- A bright raised arc that frames the upper half of a toaster's browning dial. Decorative only; it sees fingers and damp cloths.
- Datum: the dial's axis on the panel's outer face.
- The panel is plastic, 1.6 mm thick, and may be pierced. Above the axis it is flat out to radius 26 mm.
- Printed-style marks round the dial reach out to radius 17 mm and must stay readable.
- Push buttons begin 16 mm below the axis.
- Behind the panel, a steel sheet leaves at least 2.5 mm free along the arc.
- It must not come off when someone picks at it.
- 120,000 a year.

Nothing loads this piece but fingers, and it has to shine, so it is moulded in ABS and chrome plated.

The arc has a mean radius of 23 mm and is 5 mm wide. It runs from 20.5 to 25.5 mm, clear of the marks and inside the panel's flat. It sweeps 172° with round ends, which stop about 1 mm below the dial's axis, well above the buttons. It stands 3 mm high, and its upper edges are rounded to 2 mm, which suits both plating and cloth.

Two 2 mm pegs, at 20° and 160°, go through the panel. They are left unplated so that heat can form them into 3.2 mm heads behind it. The heads end 2.2 mm behind the face, well within the free depth, and can't be reached from outside.

The part in FreeCAD (millimetres):

```python
"""Dial bezel."""

from math import cos, radians, sin
import FreeCAD as App
import Part
from FreeCAD import Vector

PANEL_T = 1.6
BEZEL_R, BEZEL_W, BEZEL_H, BEZEL_PEGS = 23, 5, 3, (20, 160)
BEZEL_AT = [(BEZEL_R * cos(radians(a)), BEZEL_R * sin(radians(a))) for a in BEZEL_PEGS]
staked = True

r_out, r_in = BEZEL_R + BEZEL_W / 2, BEZEL_R - BEZEL_W / 2
c, s = cos(radians(4)), sin(radians(4))
# lowest points of the round ends
end_x = BEZEL_R * c + BEZEL_W / 2 * s
end_y = BEZEL_R * s - BEZEL_W / 2 * c

out_right, out_left = Vector(r_out * c, r_out * s, 0), Vector(-r_out * c, r_out * s, 0)
in_right, in_left = Vector(r_in * c, r_in * s, 0), Vector(-r_in * c, r_in * s, 0)
outline = Part.Wire([
    Part.Arc(out_right, Vector(0, r_out, 0), out_left).toShape(),
    Part.Arc(out_left, Vector(-end_x, end_y, 0), in_left).toShape(),
    Part.Arc(in_left, Vector(0, r_in, 0), in_right).toShape(),
    Part.Arc(in_right, Vector(end_x, end_y, 0), out_right).toShape(),
])
bezel = Part.Face(outline).extrude(Vector(0, 0, BEZEL_H))
top_edges = [e for e in bezel.Edges if all(abs(v.Z - BEZEL_H) < 1e-6 for v in e.Vertexes)]
bezel = bezel.makeFillet(2, top_edges)

# pegs, heat-staked
down = Vector(0, 0, -1)
peg_length = PANEL_T + (0 if staked else 1.5)
pegs = [Part.makeCylinder(1, peg_length, Vector(x, y, 0), down) for x, y in BEZEL_AT]
bezel = bezel.multiFuse(pegs)
if staked:
    heads = [Part.makeCylinder(1.6, 0.6, Vector(x, y, -PANEL_T), down) for x, y in BEZEL_AT]
    bezel = bezel.multiFuse(heads)

result = bezel
Part.show(result)
```
